A pressure sensor is clamped on a metal seal in the body of our gas regulator by a threaded retainer. If the sensor turns while the retainer is tightened, the seal is scored and leaks. Design the part between the two that stops this.

Datum: the sensor's axis and the top of its flange.

- Sensor: flange 12.8 mm across; above it a 9 mm barrel.
- Retainer: M14 × 1, bore 9.2 mm, end face 12.8 mm across. It presses down with up to 4 kN; take friction as 0.15.
- Body: the thread is 13 mm inside and runs 6.5 mm up from the datum. The retainer needs at least 5 mm of it.
- Keyways: two, 3 mm wide with round ends, reaching 8.5 mm from the axis. They lie on a line 30° anticlockwise from the body's width, seen from above, and run from 0.3 mm below the datum to the top.

The place is dry and clean, at 5 to 50 °C. We make 1,500 a year and have no budget for press tools.

The retainer's friction has to end in the body instead of the sensor. A flat washer with two lugs in the keyways does that. It is laser-cut from 1 mm 304 sheet, which needs no press tool, then tumbled and passivated.

The 12.8 mm disc passes the 13 mm thread bore and covers the sensor's flange. Its 9.2 mm hole clears the barrel by 0.1 mm all round. At 1 mm thick it leaves the retainer 5.5 mm of thread.

Friction brings 0.15 × 4,000 N × 5.5 mm = 3.3 N·m. Shared by two lugs about 7 mm from the axis, that is 240 N each. Over a root of 2.75 × 1 mm it gives about 86 MPa in shear, which 304 bears.

The lugs are 2.75 mm wide, with 0.125 mm of play on each side for the laser's cut, so the washer can turn only a degree or so. They end 8.2 mm from the axis, 0.3 mm short of the keyway ends.

The part in CadQuery (millimetres):

```python
"""Tab washer."""

import cadquery as cq

DECK = 30
SENSOR_Z = 20
KEY_W, KEY_ANGLE, KEY_ROOM = 3, 30, 0.3  # keyways through the body's thread keep the tightening torque off the seal
SENSOR_TAP = (14, 1, 6.8, DECK - SENSOR_Z)
CELL_FLANGE_D = 12.8
WASHER_T = 1
WASHER_PLAY = 0.25
RETAINER_BORE = 9.2


def keyed(d, thread, play, t):
    """A disc with two lugs, for the keyways of that thread."""
    lugs = (
        cq.Workplane("XY")
        .slot2D(thread + KEY_W - 2 * KEY_ROOM, KEY_W - play, KEY_ANGLE)
        .extrude(t)
    )
    return cq.Workplane("XY").circle(d / 2).extrude(t).union(lugs)


washer = (
    keyed(CELL_FLANGE_D, SENSOR_TAP[0], WASHER_PLAY, WASHER_T)
    .faces(">Z")
    .workplane(origin=(0, 0, WASHER_T))
    .hole(RETAINER_BORE)
)

result = washer
```
